A stepper motor sits above the live terminal of a high-voltage capacitor and must be held there, insulated. Heights are from the terminal's top plate.

- Plate: 42 mm square, four M4 threads on a 35.5 mm square. A collar 31.2 mm in diameter and 10 mm high gives the centre.
- Motor: NEMA 17, face at 76 mm, 42 mm square, four M3 threads on a 31 mm square, pilot 22 × 2 mm.
- Inside: a fixed housing 27 mm in diameter up to 25.5 mm, then a 17 mm rotating coupling. Its upper joint, at 60 to 63 mm, must be seen while the motor is lowered on.
- All screws are reached from the side.
- 12 kV peak between plate and motor; at least 50 mm along the surface.
- Loads: 100 N sideways at 95 mm height; 0.3 N m torque.
- Outside limit: 70 mm diameter. 3,000 a year.

It must insulate, stay stiff when warm and repeat 3,000 times a year, so I mould it in PPS with 40 % glass.

The shape is a tube with a square flange at each end, and the screws go in between the flanges. The tube is 39 mm outside. Its bore starts at 31.5 mm, slides over the collar and narrows upwards with half a degree of draft. The ceiling has a 22.2 mm hole for the motor's pilot.

Four corner windows, 14.5 mm high, sit under the top flange and show the coupling joint. They open along the mould's pull and leave four pillars 19 mm wide.

The foot flange is 44 mm square and 6 mm thick, cored from below to a 3 mm web so that it moulds evenly. Four 7 mm pads stand 0.5 mm proud and touch the plate. The side load pulls about 190 N on a corner screw and bends the web at some 30 MPa.

The model, in CadQuery:

```python
"""Standoff."""

from math import radians, tan
import cadquery as cq

DRAFT = 0.5
SLOPE = tan(radians(DRAFT))
STANDOFF_H, TUBE_D, TUBE_BORE = 76, 39, 31.5
FOOT_W = 44
FOOT_T = 6
FOOT_R = 4
PAD_D = 7
PAD_H = 0.5
FOOT_PITCH = 35.5
HEAD_T, HEAD_R, MOTOR_SEAT_W, MOTOR_SEAT_H = 5, 3, 36.5, 0.5
WINDOW_H, PILLAR_W, ROOT_R = 14.5, 19, 1
RIB, FOOT_HOLE, MOTOR_HOLE = 2, 4.5, 3.4
HEAD_Z = STANDOFF_H - MOTOR_SEAT_H - HEAD_T
ROOT_Z = PAD_H + FOOT_T - FOOT_W / 2 * SLOPE
CEILING_Z = STANDOFF_H - HEAD_T
MOTOR_W = 42
MOTOR_PITCH = 31
PILOT_D = 22


def rod(d, z0, z1):
    """A cylinder on the axis, from z0 up to z1."""
    return cq.Workplane("XY", origin=(0, 0, z0)).circle(d / 2).extrude(z1 - z0)


def four_rods(pitch, d, z0, z1):
    """Four cylinders on a square pitch, from z0 up to z1."""
    return (
        cq.Workplane("XY", origin=(0, 0, z0))
        .rarray(pitch, pitch, 2, 2)
        .circle(d / 2)
        .extrude(z1 - z0)
    )


def rounded_block(width, radius, z0, z1):
    """A square block with rounded corners, from z0 up to z1."""
    return (
        cq.Workplane("XY", origin=(0, 0, z0))
        .rect(width, width)
        .extrude(z1 - z0)
        .edges("|Z")
        .fillet(radius)
    )


def flange(width, thickness, radius):
    """A square flange, drafted both ways from the parting plane y = 0."""
    return (
        cq.Workplane("XZ")
        .center(0, thickness / 2)
        .rect(width, thickness)
        .extrude(width / 2, taper=DRAFT)
        .edges("|Z")
        .edges("<Y")
        .fillet(radius)
        .mirror("XZ", union=True)
    )


def standoff_outside():
    tube = (
        cq.Workplane("XZ")
        .moveTo(0, ROOT_Z - 1)
        .lineTo(TUBE_D / 2 + 1.5 * ROOT_R, ROOT_Z - 1)
        .lineTo(TUBE_D / 2 + 1.5 * ROOT_R, ROOT_Z)
        .lineTo(TUBE_D / 2 + ROOT_R, ROOT_Z)
        .tangentArcPoint((-ROOT_R, ROOT_R), relative=True)
        .lineTo(TUBE_D / 2, CEILING_Z)
        .lineTo(0, CEILING_Z)
        .close()
        .revolve(360, (0, 0, 0), (0, 1, 0))
    )
    # corner windows
    windows = (
        cq.Workplane("XZ", origin=(0, TUBE_D / 2, HEAD_Z))
        .rarray(PILLAR_W + TUBE_D, 1, 2, 1)
        .rect(TUBE_D, 2 * WINDOW_H)
        .extrude((TUBE_D - PILLAR_W) / 2, taper=DRAFT)
    )
    return (
        tube.cut(windows)
        .cut(windows.rotate((0, 0, 0), (0, 0, 1), 180))
        .union(flange(FOOT_W, FOOT_T, FOOT_R).translate((0, 0, PAD_H)))
        .union(flange(MOTOR_W, HEAD_T, HEAD_R).translate((0, 0, HEAD_Z)))
        .union(
            rounded_block(
                MOTOR_SEAT_W,
                (MOTOR_SEAT_W - MOTOR_PITCH) / 2,
                STANDOFF_H - 2 * MOTOR_SEAT_H,
                STANDOFF_H,
            )
        )
        .union(four_rods(FOOT_PITCH, PAD_D, 0, 2 * PAD_H))
    )


bore = cq.Workplane(
    obj=cq.Solid.makeCone(TUBE_BORE / 2, TUBE_BORE / 2 - CEILING_Z * SLOPE, CEILING_Z)
)

# both flanges are cored from their seats
foot_core_h = PAD_H + FOOT_T / 2
foot_core = (
    rounded_block(FOOT_W - 2 * RIB, FOOT_R - RIB, 0, foot_core_h)
    .cut(rod(TUBE_BORE + 2 * RIB, 0, foot_core_h))
    .cut(four_rods(FOOT_PITCH, FOOT_HOLE + 2 * RIB, 0, foot_core_h))
)
head_core = (
    cq.Workplane("XY", origin=(0, 0, STANDOFF_H - RIB))
    .circle((MOTOR_SEAT_W - 1.5 * RIB) / 2)
    .circle((PILOT_D + 2 * RIB) / 2)
    .extrude(RIB)
)

result = (
    standoff_outside()
    .cut(bore)
    .cut(rod(PILOT_D + 0.2, CEILING_Z, STANDOFF_H))
    .cut(four_rods(FOOT_PITCH, FOOT_HOLE, 0, PAD_H + FOOT_T))
    .cut(four_rods(MOTOR_PITCH, MOTOR_HOLE, HEAD_Z, STANDOFF_H))
    .cut(foot_core)
    .cut(head_core)
)
```
